Two of these close a wall lamp onto its studs, and they are the only fasteners seen on its front plate.

Requirements, measured from the plate's flat front:
- Fits an 8-32 stud that stands 5.1 mm out of the plate, through a 4.8 mm hole.
- Hides the end of the stud.
- Can be tightened and undone with bare fingers.
- Holds a pull of 75 N.
- Looks like a small, warm metallic accent on a painted plate, and keeps that look indoors when handled.
- 40,000 a year, two for each lamp.

Fingers need something to grip, and the stud's end must not show. A blind ball on a short neck does both. It is turned from C360 brass in one chucking and polished, so the accent is the metal itself and no coating can wear through. Handling darkens bare brass, but a polish restores it.

The ball is 9 mm across and its centre stands 5 mm above the plate. The 6.5 mm neck covers the 4.8 mm hole and leaves a ring of 15 mm² to press on the plate: 75 N gives 5 MPa, gentle on paint.

The thread is 6.3 mm deep, so the 5.1 mm of stud never bottoms before the nut is tight. About six turns engage. The drill goes on to 7.6 mm to give the tap room, and 1.9 mm of brass remains at the crown.

The model, in CadQuery:

```python
"""Ball nut."""

import cadquery as cq

STUD = (4.17, 0.794)  # 8-32 fixture stud: major diameter, pitch
BALL_D, BALL_Z, NECK_D = 9, 5, 6.5
BALL_DRILL, BALL_DRILL_L, BALL_TAP_L = 3.4, 7.6, 6.3

result = (
    cq.Workplane("XY")
    .circle(NECK_D / 2)
    .extrude(BALL_Z)
    .union(cq.Workplane("XY", origin=(0, 0, BALL_Z)).sphere(BALL_D / 2))
    .faces("<Z")
    .workplane()
    .hole(BALL_DRILL, BALL_DRILL_L)
    .faces("<Z")
    .workplane()
    .hole(STUD[0], BALL_TAP_L)
)
```
